- Guides a press's injection carriage on an upright rod.
- Rod: 45 mm, hard chromed, which adds a few hundredths.
- Seat: a 55 mm bore through a 60 mm steel plate, entered from above. The carriage has two such plates, 210 mm apart, on two rods.
- Motion: 200 mm up and down at up to 70 mm/s, a few times per shift or once per shot.
- Side load: a full hopper, 35 kg, hangs 350 mm off the carriage's centre.
- Warm, dusty with plastic, seldom greased.
- It must not work its way down through the plate. 80 a year.

The hopper's moment is 35 x 9.81 x 0.35 = 120 N m. Over 210 mm and two rods, that is about 290 N per bush, or 0.1 MPa on 45 x 60 mm. A plain bush is ample, and phosphor bronze on chrome tolerates poor greasing. Linear ball bearings would suffer from the dust.

It is turned in one piece. The outside is 55.08 mm, a press fit in the 55 mm seat. The bore starts at 45.25 mm: pressing in closes it and the chrome thickens the rod, which leaves about 0.14 mm of play. So it needs no reaming in place.

The body fills the plate's 60 mm. A flange, 64 mm across and 4 mm thick, rests on top, stops the bush at the right depth and keeps it from moving down.

The model, in FreeCAD:

```python
"""Rod bush."""

import FreeCAD as App
import Part
from FreeCAD import Vector

LEAD_IN = 0.5
ROD_D = 45
ROD_BUSH_D = 55
CARRIAGE_PLATE = 60


def polygon_of(points):
    return Face(points) if False else Part.Face(Part.makePolygon(points + points[:1]))


def broken(profile, edge=LEAD_IN):
    """A turned profile (r, z), drawn anticlockwise, with its square outer corners chamfered."""
    points, out = [Vector(r, z, 0) for r, z in profile], []
    for before, here, after in zip(points[-1:] + points, points, points[1:] + points[:1]):
        a, b = (here - before).normalize(), (after - here).normalize()
        square = edge and here.x > 0 and a.cross(b).z > 0.99 and min((here - before).Length, (after - here).Length) > 2 * edge
        out += [here - a * edge, here + b * edge] if square else [here]
    return [(p.x, p.y) for p in out]


def turn(profile, edge=LEAD_IN):
    """Revolves a profile (r, z) about Z."""
    face = polygon_of([Vector(r, 0, z) for r, z in broken(profile, edge)])
    return face.revolve(Vector(0, 0, 0), Vector(0, 0, 1), 360)


def sleeve(bore, *steps):
    """A turned profile from its bore and its outer steps (diameter, from, to)."""
    return [(bore / 2, steps[0][1]), *((d / 2, z) for d, low, high in steps for z in (low, high)), (bore / 2, steps[-1][2])]


ROD_BUSH = sleeve(ROD_D + 0.25, (ROD_BUSH_D + 0.08, -CARRIAGE_PLATE, 0), (64, 0, 4))  # 0.14 of play is left after pressing in and chroming

result = turn(ROD_BUSH)
Part.show(result)
```
